- Signal light on a mobile robot's nose: a window that turns six LEDs into one cyan stripe, visible across a hall.
- It covers a slot in a flat, upright, painted ABS panel. The slot is 6 mm wide and 68 mm long. Measured from the robot's centre line and the floor, its LEDs run from (88, 495) to (124, 450), about 11.5 mm apart.
- A raised trim, 2 mm thick, runs beside it on the outer side, with its edge from (71, 531) to (171, 406). The window should follow that edge.
- The same light is needed mirrored on the other side.
- Wiped down with detergent; no load but a cleaning hand.
- 600 a year, for both sides together.

Six separate points have to read as a stripe, so the material itself must scatter the light: cyan diffusing acrylic, 3 mm thick. The panel is flat, so a laser-cut piece needs no mould and comes off the laser with a finished edge.

The outline is a slanted four-sided strip from (75, 498) and (87, 508) down to (153, 425) and (132, 425). Its long outer edge keeps about 2 mm from the trim. At least 4 mm of acrylic laps the panel all round the slot, which gives the adhesive a closed ring against water. The strip runs on below the last LED.

Corners have a 1 mm radius. Both faces are alike, so the same piece turned over fits the other side.

The part in FreeCAD (millimetres):

```python
"""Short lens."""

import FreeCAD as App
import Part
from FreeCAD import Vector

SHORT_STRIP = [(75, 498), (87, 508), (153, 425), (132, 425)]
LENS_T = 3


def plate(thickness, points, radius=0):
    """A flat piece from its corners, rounded."""
    corners = [Vector(x, y, 0) for x, y in points]
    outline = Part.makePolygon(corners + corners[:1])
    part = Part.Face(outline).extrude(Vector(0, 0, thickness))
    if radius:
        upright = [e for e in part.Edges if e.BoundBox.ZLength > thickness / 2]
        part = part.makeFillet(radius, upright)
    return part


result = plate(LENS_T, SHORT_STRIP, 1)
Part.show(result)
```
